Two 20 x 32 x 7 mm ball bearings carry the turning head of a camera drive, and this part holds their outer rings in line inside a plastic belt pulley that is moulded round it. Heights are from the pulley's underside; the pulley is 14.5 mm high. The lower bearing stands at 0.4 mm, and a 1.5 mm spacer parts the outer rings, whose end faces begin at 27.6 mm diameter.

A 0.5 mm disc with a 35.5 mm hole lies under the pulley, and an arm's foot, 3.2 mm thick with a 35.4 mm bore, lies on top. Both need centring. A fixed flange, 34 mm across, stands 1 mm below the pulley's underside. The belt pulls sideways with 28 N, the head hangs with 7 N and a spring adds 40 N, in damp air up to 50 °C. Make 4,000 a year.

The bearings need a round, straight seat that keeps its size in heat and damp, which a plastic bore would not. A turned sleeve of free-cutting steel gives it. One 31.98 mm bore takes both 32 mm rings with 0.02 mm of grip, and because it is cut in one pass they are in line.

A lip at the bottom, 0.9 mm thick, stops the lower ring. Its 29 mm bore bears on the ring's face and stays clear of the shield. The lip ends 0.5 mm above the fixed flange.

The outside is 35 mm, which leaves a 1.5 mm wall. The sleeve stands out 0.5 mm below the pulley to centre the disc, and 3 mm above it to centre the foot. A groove 1.5 mm wide and 0.5 deep fills with plastic and locks the pulley lengthwise. It lies level with the spacer, so the thinnest wall is not over a bearing.

The groove doesn't stop the pulley from creeping round a smooth sleeve, so the outside has a straight knurl: 110 notches 0.1 mm deep and 1 mm apart, from 1 to 12.5 mm high, rolled before the bore is finished. Both ends stay plain for the disc and the foot. The upper one also gives a plain face to the mould's cores for four pockets in the pulley's top, which reach down to 13.1 mm beside the sleeve.

The model, in CadQuery:

```python
"""Bearing sleeve. Holds both pan bearings in one bore. Its ends stand out of the pulley, and centre the index disc and the arm's foot."""

import cadquery as cq

LEAD_IN = 0.4
PLATE_T = 3
PAN_BEARING = {"bore": 20, "outside": 32, "width": 7, "inner": 23.8, "face": 27.6}  # 6804
PAN_SEAT = PAN_BEARING["outside"] - 0.02
PAN_WAVE = {"outside": 25.6, "bore": 21.4, "t": 0.3, "high": 1.4}  # 3.18 high when free
SPACER_L = 1.5
HUB_D, HUB_H, HUB_LIP = 35, 17.5, 29  # the bearing sleeve: outside, top, and the bore of its lip and of the spacer
HUB_GROOVE = 34  # the pulley is moulded into this groove and onto a knurl
KNURL_DEEP, KNURL_FROM, KNURL_TO, KNURL_NOTCHES = 0.1, 1, 12.5, 110  # straight, rolled before the bore is finished
SPINDLE_FLANGE_T = 3
PULLEY_Z = 7
HUB_FLOOR = PLATE_T + SPINDLE_FLANGE_T + PAN_WAVE["high"] - PULLEY_Z  # where the lower bearing stands on the lip
HUB_GROOVE_Z = HUB_FLOOR + PAN_BEARING["width"]
DISC_T = 0.5

c, outside, seat, groove_top = LEAD_IN, HUB_D / 2, PAN_SEAT / 2, HUB_GROOVE_Z + SPACER_L
sleeve = (
    cq.Workplane("XZ")
    .polyline([
        (HUB_LIP / 2, -DISC_T), (outside, -DISC_T), (outside, HUB_GROOVE_Z), (HUB_GROOVE / 2, HUB_GROOVE_Z), (HUB_GROOVE / 2, groove_top), (outside, groove_top),
        (outside, HUB_H - c), (outside - c, HUB_H), (seat + c, HUB_H), (seat, HUB_H - c), (seat, HUB_FLOOR), (HUB_LIP / 2, HUB_FLOOR),
    ])
    .close()
    .revolve(360, (0, 0), (0, 1))
)

# the knurl keeps the pulley from creeping round
notch = (
    cq.Workplane("XY", origin=(0, 0, KNURL_FROM))
    .polyline([(-KNURL_DEEP, 0), (KNURL_DEEP, -2 * KNURL_DEEP), (KNURL_DEEP, 2 * KNURL_DEEP)])
    .close()
    .extrude(KNURL_TO - KNURL_FROM)
    .val()
)
knurl = cq.Workplane("XY").polarArray(outside, 0, 360, KNURL_NOTCHES).eachpoint(lambda loc: notch.moved(loc))

result = sleeve.cut(knurl)
```
